Four lifting points are needed on the base of a scissor lift, for hoisting the base with its folded arms before the deck is fitted.
- Each is welded to the outer face of the base's upright wall, which runs from 10 to 110 mm above the floor.
- The deck later closes to 246 mm above the floor, directly over the lifting point, and must not touch it.
- A crane hook 25 mm thick has to pass through.
- Base and arms weigh about 400 kg. Slings hang vertically from a spreader, and two points may carry everything: 2 kN each.
- Quantity: 600 a year.

A hook needs an eye above the wall, and the weld needs length on the wall. One piece of 10 mm round bar, bent once, gives both.

The crown is bent to 20 mm at the bar's centre, which leaves a 30 mm opening for the 25 mm hook. Its top is 240 mm above the floor, 6 mm under the closed deck. The legs spread at 18° each and run down to 45 mm above the floor, so about 68 mm of each leg lies on the wall for welding.

With 2 kN on the loop, each leg carries 2,000 / (2 cos 18°) = 1,050 N, or 13 MPa. Taking the crown as a thin ring, its bending moment is 0.318 x 2,000 x 20 = 12.7 Nm, or 130 MPa, within S235's yield. The bar is weak against a sideways pull, so the spreader is essential.

The model, in CadQuery:

```python
"""Lifting loop. The origin is the crown's centre, 215 mm above the floor; x runs along the wall, y up."""

import math

import cadquery as cq

LOOP_D = 10
LOOP_R = 20
LOOP_LEG = 185
LOOP_LEAN = 18

lean = math.radians(LOOP_LEAN)
crown_x, crown_y = LOOP_R * math.cos(lean), LOOP_R * math.sin(lean)
foot_x = crown_x + LOOP_LEG * math.sin(lean)
foot_y = crown_y - LOOP_LEG * math.cos(lean)

path = (
    cq.Workplane("XY")
    .moveTo(foot_x, foot_y)
    .lineTo(crown_x, crown_y)
    .threePointArc((0, LOOP_R), (-crown_x, crown_y))
    .lineTo(-foot_x, foot_y)
)

foot = cq.Plane(
    origin=(foot_x, foot_y, 0),
    xDir=(0, 0, 1),
    normal=(-math.sin(lean), math.cos(lean), 0),
)
loop = cq.Workplane(foot).circle(LOOP_D / 2).sweep(path)

result = loop
```
